Each folding arm of a drone is locked by a cross bar that slides in slots in the hinge's fork. The user pulls it by a knob at either end.

Distances are from the bar's middle, along its axis.
- Fork cheeks from 15 to 23 mm on both sides, with slots 8.1 mm high. The bar slides 8 mm either way from its locked place.
- The arm's two ears bear on it from 7 to 13.9 mm on both sides, with 640 N together in a hard landing.
- Knobs: M5 threads 8.7 mm deep, inner faces at 23.2 mm.
- A coil spring, 8 mm across, pushes square to the bar at its middle with up to 17 N. It ends 3 mm from the bar's axis.
- A 3 mm spring pin runs through the spring and is driven into the bar.
- Dust and rain; 900 a year.

The slots set the diameter: 8 mm leaves 0.1 mm to slide. I turn it from stainless 420 and harden it to 42 HRC, since the same lines rub on fork and ears at every fold and must not groove.

The shoulders are 46.4 mm apart, so the knobs tighten against steel and clear the cheeks by 0.2 mm. Each M5 stud is 8 mm long and starts with a relief, so the knob seats fully.

At the middle a flat is milled 1 mm deep for the spring's end, with a 3 mm cross hole for the pin. The hole runs along the slide, square to the ears' load, so it takes metal from near the neutral axis. Ears and cheeks are centred 8.55 mm apart, so 320 N a side bends the bar with 2.7 N·m. Beside the hole that makes about 60 MPa, far below yield.

The model, in build123d:

```python
"""Latch bar."""

import math
from build123d import *

LEAD_IN = 0.4
FORK_W = 46
LATCH_D = 8
LATCH_STUD = 8
KNOB_PLAY = 0.2
SPRING_POCKET, SPRING_SEAT = 8.5, 1
GUIDE_D = 3
STUD_D, STUD_CORE, STUD_RELIEF = 5, 3.8, 1.5


def outline(corners):
    """A face through corners (x, y) or (x, y, radius)."""
    points, ends, arcs = [Vector(*c[:2]) for c in corners], [], []
    for i, (corner, point) in enumerate(zip(corners, points)):
        back, ahead = ((points[j % len(points)] - point).normalized() for j in (i - 1, i + 1))
        r, half = corner[2] if len(corner) == 3 else 0, math.radians(back.get_angle(ahead)) / 2
        ends.append([point + side * (r / math.tan(half)) for side in (back, ahead)])
        if r:
            arcs.append((ends[-1][0], point + (back + ahead).normalized() * (r / math.sin(half) - r), ends[-1][1]))
    lines = [Edge.make_line(a[1], b[0]) for a, b in zip(ends, ends[1:] + ends[:1]) if (a[1] - b[0]).length > 1e-6]
    with BuildSketch() as sketch:
        add(Face(Wire(lines + [Edge.make_three_point_arc(*arc) for arc in arcs])))
    return sketch.sketch


def revolved(corners):
    """A solid of revolution about z through corners (r, z) or (r, z, radius)."""
    with BuildPart() as solid:
        with BuildSketch(Plane.XZ):
            add(outline(corners))
        revolve(axis=Axis.Z)
    return solid.part


KNOB_Y = FORK_W / 2 + KNOB_PLAY

core, r, root, tip = STUD_CORE / 2, STUD_D / 2, KNOB_Y + STUD_RELIEF, KNOB_Y + LATCH_STUD
half = [(LATCH_D / 2, KNOB_Y - LEAD_IN), (LATCH_D / 2 - LEAD_IN, KNOB_Y), (core, KNOB_Y), (core, root), (r, root), (r, tip - r + core), (core, tip), (0, tip)]
with BuildPart() as bar:
    add(revolved([(r, -z) for r, z in reversed(half)] + half))
    with Locations(Plane.YZ.reverse().offset(LATCH_D / 2)):
        CounterBoreHole(GUIDE_D / 2, SPRING_POCKET / 2, SPRING_SEAT)

result = bar.part
```
